Behind the ring magnet of a small outer-rotor motor, something has to close the magnetic circuit and pass the torque to a plastic hub. Heights are from the closed end's outside face.

- Magnet: four poles, 20.95 outside, 13 long, from 3.7 to 16.7, glued in. Flux is about 23 µWb a pole.
- Hub: plastic surrounds the part, with an outer radius of about 12.1, and needs close to 1 mm of wall there. It also needs a channel 0.9 wide, for balancing putty, round the magnet's last 1.2. Inside the part, four ribs of the same plastic, a quarter turn apart and 1.6 wide, seat the magnet at 3.7. Their feet stand on the closed end from radius 8.3 outward, and they must fill through it.
- Shaft on the axis: 3.6 across, held in the hub's plastic, which must pass through the closed end around it.
- Torque: up to 4 mN·m at 14,700 rpm and twice that at starting, with no slip.
- Air at -10 to 60 °C, for five years.
- 500,000 a year.

The magnetic circuit needs soft iron, and a thin cup at this volume is a deep-drawn part, so it is DC01 sheet, 0.7 thick, zinc plated against rust.

Half of each pole's flux runs round the wall. Over the 11.8 of magnet that the cup covers, that is 11.5 µWb / (0.7 × 11.8 mm²) = 1.4 T, below saturation, though leakage adds some. A thicker wall would take room from the hub.

The outside is 22.4, which leaves the plastic about 1 mm. The 21.0 bore gives the magnet a 0.025 film of glue all round. The wall stops at 15.5, which frees the magnet's last 1.2 for the putty.

The inner bottom radius is 1.5, over twice the thickness, so the sheet draws without tearing. A 5.4 hole lets plastic through round the shaft. Four 2 mm holes at radius 7.9 fill with plastic and key the cup to the hub. They reach out to radius 8.9, under the feet of the magnet's ribs, and so fill these too.

The part in CadQuery (millimetres):

```python
"""Rotor cup. The hub's plastic fills the key holes in its floor, which carry the torque."""

import cadquery as cq

HUB_H = 18.6
HUB_FLOOR = 1.9
RIM_GROOVE_DEEP = 1.2
CUP_D, CUP_T, CUP_R, CUP_HOLE, KEYS, KEY_D, KEY_AT = 22.4, 0.7, 1.5, 5.4, 4, 2, 7.9
CUP_H = HUB_H - HUB_FLOOR - RIM_GROOVE_DEEP

cup = (
    cq.Workplane("XY")
    .circle(CUP_D / 2)
    .extrude(CUP_H)
    .faces("<Z")
    .edges()
    .fillet(CUP_R + CUP_T)
    .faces(">Z")
    .shell(-CUP_T)
    .faces("<Z")
    .workplane(origin=(0, 0, 0))
    .hole(CUP_HOLE)
    .polarArray(KEY_AT, 0, 360, KEYS)
    .hole(KEY_D)
)

result = cup
```
